- Inside each arm of a drone, something must take the two M4 screws that hold the motor's plate on top.
- Datum: midway between the screws, inner face of the arm's upper wall. The screws stand 38.1 mm apart along the arm and reach 4.1 mm below the datum.
- The arm's bore is 10.3 mm square and clear only from the tip, so the part slides in from there.
- A speed controller, 30 x 9.5 x 4.6 mm, is bonded underneath and gives its heat to this part. It spans from 25 mm inboard of the datum to 5 mm outboard, directly under one screw.
- Load: motor thrust of 7 N, 45 mm outboard of the datum, which pulls one screw with about 12 N.
- Eight a year. Low mass matters.

No spanner reaches into the arm, so one bar carries both threads and can't turn in the bore. The controller rides on it, and both come out of the tip together.

- **Thickness:** 4.76 mm aluminium 6061-T6 gives the screws 4.1 mm of thread and hides their tips 0.6 mm above the controller. The 5.54 mm left below takes the 4.6 mm controller.
- **Outline:** 46 x 9.5 mm slides into the 10.3 mm bore with 0.4 mm a side. Corners of 2 mm radius ease it in.
- **Waist:** between the threads the load is small, so the bar narrows to 4.8 mm over a length of 30 mm. That saves weight and costs some contact with the controller.

The shape is the same through its thickness. It is laser cut, and the two holes are then tapped M4. The program draws them at the thread's full 4 mm, so the cutting file must have them at 3.3 mm, or the tap finds no metal.

CAD program (FreeCAD, mm):

```python
"""Nut bar. Its underside, which carries the controller, is z = 0; the brief's datum is the middle of its top, at z = 4.76."""

import FreeCAD as App
import Part
from FreeCAD import Vector

BAR = 4.76
ROW_X, ROW_PITCH = 76.2, 12.7
ROW = [ROW_X + k * ROW_PITCH for k in range(4)]
NUT_BAR_L, NUT_BAR_W, WAIST_L, WAIST_W = 46, 9.5, 30, 4.8  # waisted to save weight


def slot(length, width, y, height):
    """Upright prism of a round-ended slot along x, centred on x = 0."""
    r = width / 2
    c = length / 2 - r
    edges = [
        Part.LineSegment(Vector(-c, y - r, 0), Vector(c, y - r, 0)).toShape(),
        Part.Arc(Vector(c, y - r, 0), Vector(c + r, y, 0), Vector(c, y + r, 0)).toShape(),
        Part.LineSegment(Vector(c, y + r, 0), Vector(-c, y + r, 0)).toShape(),
        Part.Arc(Vector(-c, y + r, 0), Vector(-c - r, y, 0), Vector(-c, y - r, 0)).toShape(),
    ]
    return Part.Face(Part.Wire(edges)).extrude(Vector(0, 0, height))


bar = Part.makeBox(NUT_BAR_L, NUT_BAR_W, BAR, Vector(-NUT_BAR_L / 2, -NUT_BAR_W / 2, 0))
bar = bar.makeFillet(2, [e for e in bar.Edges if e.BoundBox.ZLength > BAR / 2])

for x in (-(ROW[-1] - ROW[0]) / 2, (ROW[-1] - ROW[0]) / 2):
    bar = bar.cut(Part.makeCylinder(4 / 2, BAR, Vector(x, 0, 0)))  # M4
for y in (-NUT_BAR_W / 2, NUT_BAR_W / 2):
    bar = bar.cut(slot(WAIST_L, NUT_BAR_W - WAIST_W, y, BAR))

result = bar.removeSplitter()
Part.show(result)
```
